- Runs at the tip of a small wire spring, so that the spring rolls on a polished steel lever and doesn't scrape it.
- It turns on a bar of 1.0 mm wire, straight for 1.7 mm between two bends. The datum is the bar's axis.
- The wire is already bent, with an eye at each end, when the roller goes on.
- Folded away, the spring rests with the roller on a plastic seat 1.0 mm from the axis.
- Load: up to 7.5 N, while it travels about 4 mm along the lever at each squeeze.
- Damp, wiped with alcohol, never oiled again.
- 400,000 a year.

A plain tube would have to be threaded on before the wire is bent, so this roller is made open and closed in place. It starts as stainless 304 strip, 0.4 mm thick, sheared and formed to a U on a multi-slide. It is tumbled to take off the burrs that would scratch the lever, then curled round the bar.

The seat sets the outside at 2.0 mm. Two thicknesses of strip leave a 1.2 mm bore, which is 0.2 mm of play on the wire, so it still turns if the curl isn't quite round. A length of 1.4 mm leaves 0.3 mm of the straight bar free and keeps the ends off the bends. The seam closes to 0.1 mm, far too narrow for the wire to escape.

CAD program (FreeCAD, mm):

```python
"""Roller. A strip, closed round the spring's bar; it runs on the other lever's shank."""

import FreeCAD as App
import Part
from FreeCAD import Vector

ROLLER_D, ROLLER_LENGTH = 2, 1.4
ROLLER_BORE, ROLLER_SEAM = 1.2, 0.1

base = Vector(0, 0, -ROLLER_LENGTH / 2)
ring = Part.makeCylinder(ROLLER_D / 2, ROLLER_LENGTH, base).cut(
    Part.makeCylinder(ROLLER_BORE / 2, ROLLER_LENGTH, base)
)
# a quarter turn puts the start edges of the round faces inside the gap
ring = ring.rotated(Vector(0, 0, 0), Vector(0, 0, 1), 90)

gap = Part.makeBox(
    ROLLER_SEAM, ROLLER_D, ROLLER_LENGTH, Vector(-ROLLER_SEAM / 2, 0, -ROLLER_LENGTH / 2)
)
roller = ring.cut(gap)

result = roller
Part.show(result)
```
